- Supports the upper run of a short conveyor belt that brings medicine packs to a pickup hatch.
- Rollers: 25 mm diameter, axes 400 mm apart. Datum: the drive roller's axis, with the idler toward -x and z up.
- Belt: 148 mm wide. The inner face of its lower run is at z -12.5.
- Side plates: inner faces at y ±77, each with 4.5 mm screw holes at x -50, -200 and -350, z -2, for 4.2 mm tapping screws.
- Load: a 3 kg order, sliding with the belt. The belt motor gives 1 N m.
- Customers reach in, so damp hands are likely.
- Yearly need: 100.

The belt needs a smooth, flat slide, and the two side plates need something to hold them apart. A channel folded from 1.2 mm galvanised steel does both, and the zinc copes with damp hands without a coating step.

It is 154 mm wide outside, which sets the distance between the side plates. Its top lies at z 12.3, so the belt passes from the rollers onto it without meeting an edge: the rollers stand 0.2 mm higher.

The flanges end at z -9 and leave 3.5 mm to the returning belt. Each has three 3.2 mm holes in which the tapping screws cut their thread.

The bed runs from x -378 to -16. At the height of the axes, that leaves 3.5 mm to the drive roller and 9.5 mm to the idler. The upper run meets the rollers right above their axes, so it is unsupported over 16 mm and 22 mm, which is little of its 400 mm.

At an assumed friction of 0.3, a 3 kg order drags with 8.8 N. At 14 mm radius that is 0.12 N m of the motor's 1 N m.

CAD program (CadQuery, mm):

```python
"""Transfer bed."""

import cadquery as cq

SKIN = 1.2
ROLLER_D = 25
SIDE_Y = 77
TRANSFER_L = 400


def bed_screws(length):
    count = round(length / 250) + 1
    return [(-50 - k * (length - 100) / (count - 1), -2) for k in range(count)]


length = TRANSFER_L

top = ROLLER_D / 2 - 0.2
bed_l = length - 22 - 16
start = cq.Workplane("XY", origin=(22 - length, 0, -9))

# The sheet is bent at an inside radius of one thickness
inside = (
    start.box(bed_l, 2 * (SIDE_Y - SKIN), top + 9 - SKIN, centered=(False, True, False))
    .edges("|X and >Z")
    .fillet(SKIN)
)
screws = (
    cq.Workplane("XZ")
    .pushPoints(bed_screws(length))
    .circle(3.2 / 2)
    .extrude(SIDE_Y, both=True)
)

result = (
    start.box(bed_l, 2 * SIDE_Y, top + 9, centered=(False, True, False))
    .edges("|X and >Z")
    .fillet(2 * SKIN)
    .cut(inside)
    .cut(screws)
)
```
